The right wall of a hosed-down motor drive encloses a wet duct at the rear and a sealed compartment in front.

Datum: wall face (d), cabinet's middle (x), lower end (z). Outer face at x 165.

- Back plate: rear face at d 1.5, out to x 161.5, z 0 to 865.
- Floor, roof and partition, 1.5 mm thick, close the compartment: z 30 to 830, d 135 to 290.
- Covers seal at d 290 on foam 7 mm wide, centred on x 155.25.
- Cover fixings at x 136: M6 at z 501, 644 and 787; latches at z 71, 242 and 413, with 6 mm shanks, upright 12 x 2.5 mm pins, and cam rivets 12 mm above and below.
- Cross rail: M4 screws at x 136, z 436.5 and 477.5.
- A plate reaching x 146 enters from the front at z 94 to 219 and 265 to 307.5.
- 2,000 a year.

The wall must offer a welding face at the rear and a sealing face in front, so it is a channel, laser cut and bent from 1.5 mm sheet. The rear lip is 22 mm wide and laps the back plate.

The front lip is the rim for the covers. Between most fixings it is 18 mm wide, to x 147: the foam ends 4.75 mm before its edge, and the plate that enters from the front clears it by 1 mm. At the fixings and the cross rail it widens to 38 mm, which puts metal all round the screws, latches and cam rivets. Each latch opening is 1.2 mm larger than shank and pin.

The web's ends stop at z 31.5 and 828.5, against floor and roof, so these can be seam welded on to them. The bend reliefs at the rim's ends, z 49.7 to 50 and 810 to 810.3, are laser slits 0.3 mm wide and 3 mm long. Reliefs as wide as the sheet is thick would leave two holes of 1.5 x 3 mm into the sealed compartment, which floor and roof do not cover. The slits open into it too, so the seam welds run on into them and fill them before the powder goes on, or water gets in. Beyond floor and roof the web runs on as tapering gussets, so that the rear lip does not end as a flat, limp strip.

The sheet is galvanised, since powder applied after welding does not reach the laps in the wet duct.

CAD program (FreeCAD, mm):

```python
"""Right side. A channel: the rear lip laps the back plate, the front lip is the rim, with an ear at each cover fixing.

X runs to the right, Y up the cabinet and Z out from the wall.
The origin lies on the web's outer face at mid-height: x 165, z 432.5, d 0 from the brief's datum.
"""

import math

import FreeCAD as App
import Part
from FreeCAD import Vector


def grid(xs, zs):
    return [(x, z) for z in zs for x in xs]


def pair(offset, middle=0):
    return (middle - offset, middle + offset)


def about(centres, offsets):
    return [(x + u, z + v) for x, z in centres for u, v in offsets]


CLEAR = {3: 3.4, 4: 4.5, 5: 5.5, 6: 6.6, 8: 9, 10: 10.5}
CLINCH = {3: (4.2, 6.3, 1.5), 4: (5.4, 7.9, 2), 5: (6.4, 8.7, 2), 6: (8.7, 11, 4)}  # hole, body, high
WIDTH = 330
HEIGHT = 865
HALF = WIDTH / 2
SHEET = 1.5  # every bend has an inside radius of one thickness
SLIT = 0.3  # width of the bend reliefs
BOX_BOTTOM, BOX_TOP, SEAM = 30, 830, 457
DUCT = 135  # depth of the air duct; the partition's rear face lies here
RIM = 290
RIM_WIDTH, END_LIP, REAR_LIP = 18, 20, 22
TOP_GUSSET, BOTTOM_GUSSET, GUSSET_TIP = 24, 75, 6
RAIL_SCREW = (136, 20.5)
RAIL_SCREWS = grid([RAIL_SCREW[0]], pair(RAIL_SCREW[1], SEAM))
FIXING_X = 136
UPPER_FIXING_Z, LOWER_FIXING_Z = (501, 644, 787), (71, 242, 413)
LATCHES = grid([FIXING_X], LOWER_FIXING_Z)
EAR_X, EAR_HALF = 127, 21  # the rim widens at each fixing
STUD_SHANK = 6
CROSS_PIN, CROSS_PIN_LENGTH = 2.5, 12
CAM_RIVET = 12
CAM_RIVETS = about(LATCHES, grid([0], pair(CAM_RIVET)))


def outline(corners):
    """A closed figure. Each corner is a point and the radius that rounds it."""
    bends = []
    for i, (point, radius) in enumerate(corners):
        back = (corners[i - 1][0] - point).normalize()
        ahead = (corners[(i + 1) % len(corners)][0] - point).normalize()
        half = back.getAngle(ahead) / 2
        reach = radius / math.tan(half)
        middle = point + (back + ahead).normalize() * (radius / math.sin(half) - radius)
        bends.append((point + back * reach, middle, point + ahead * reach))
    edges = []
    for i, (enter, middle, leave) in enumerate(bends):
        edges.append(Part.LineSegment(bends[i - 1][2], enter).toShape())
        if corners[i][1]:
            edges.append(Part.Arc(enter, middle, leave).toShape())
    return Part.Face(Part.Wire(edges))


def folded(start, bend, end, thickness):
    """Section of a sheet with one square bend. The points lie on its outer face."""
    back = (start - bend).normalize() * thickness
    ahead = (end - bend).normalize() * thickness
    return outline([(start, 0), (bend, 2 * thickness), (end, 0),
                    (end + back, 0), (bend + back + ahead, thickness), (start + ahead, 0)])


def patch(xs, zs, radius):
    """A rounded opening through the rim, between two pairs of limits."""
    d = RIM - 2 * SHEET
    points = [(xs[0], zs[0]), (xs[1], zs[0]), (xs[1], zs[1]), (xs[0], zs[1])]
    return outline([(Vector(x, z, d), radius) for x, z in points]).extrude(Vector(0, 0, 3 * SHEET))


def holes(points, diameter):
    """Round holes through the rim."""
    return [Part.makeCylinder(diameter / 2, 3 * SHEET, Vector(x, z, RIM - 2 * SHEET)) for x, z in points]


def pin_passages(points, play=0.3):
    """A latch stud passes here with its cross pin upright."""
    passages = []
    for x, z in points:
        shank = holes([(x, z)], STUD_SHANK + play)[0]
        # the cylinder's seam goes inside the slot
        passages.append(shank.rotated(Vector(x, z, 0), Vector(0, 0, 1), 90))
        passages.append(patch(pair((CROSS_PIN + play) / 2, x), pair((CROSS_PIN_LENGTH + play) / 2, z), 0.6))
    return passages


# drawn with x across, y up the cabinet and z as depth, then moved so that this point becomes the origin
datum = Vector(HALF, HEIGHT / 2, 0)
low, high, edge = BOX_BOTTOM + SHEET, BOX_TOP - SHEET, RIM - SHEET
lip = (BOX_BOTTOM + END_LIP, BOX_TOP - END_LIP)

section = folded(Vector(HALF - REAR_LIP, 0, 0), Vector(HALF, 0, 0), Vector(HALF, 0, edge), SHEET)
side = section.extrude(Vector(0, HEIGHT, 0))

flank = [
    (high, TOP_GUSSET, 0),
    # the roof seam runs out into this notch
    (high, DUCT - 8, 0), (high - 4, DUCT - 8, 2), (high - 4, DUCT, 2), (high, DUCT, 0),
    (high, edge, SHEET + 0.5),
    # bend reliefs, so narrow that the seam welds fill them
    (lip[1] + SLIT, edge, 0), (lip[1] + SLIT, edge - 2 * SHEET, 0),
    (lip[0] - SLIT, edge - 2 * SHEET, 0), (lip[0] - SLIT, edge, 0),
    (low, edge, SHEET + 0.5),
    (low, BOTTOM_GUSSET, 0), (11, 16, 0), (0, GUSSET_TIP, 0), (0, 0, 0),
    (HEIGHT, 0, 0), (HEIGHT, GUSSET_TIP, 0),
]
profile = outline([(Vector(0, z, d), radius) for z, d, radius in flank])
side = side.common(profile.extrude(Vector(WIDTH, 0, 0)))

section = folded(Vector(HALF, lip[0], RIM - 10), Vector(HALF, lip[0], RIM), Vector(EAR_X, lip[0], RIM), SHEET)
side = side.fuse(section.extrude(Vector(0, lip[1] - lip[0], 0))).removeSplitter()

openings = []
for ears in (LOWER_FIXING_Z, UPPER_FIXING_Z):
    for below, above in zip(ears, ears[1:]):
        openings.append(patch((EAR_X - 10, HALF - RIM_WIDTH), (below + EAR_HALF, above - EAR_HALF), 2))
openings += holes(RAIL_SCREWS, CLEAR[4])
openings += holes(grid([FIXING_X], UPPER_FIXING_Z), CLINCH[6][0])
openings += pin_passages(LATCHES, 1.2)
openings += holes(CAM_RIVETS, 3.1)
for opening in openings:
    side = side.cut(opening)

result = side.translated(datum * -1)
Part.show(result)
```
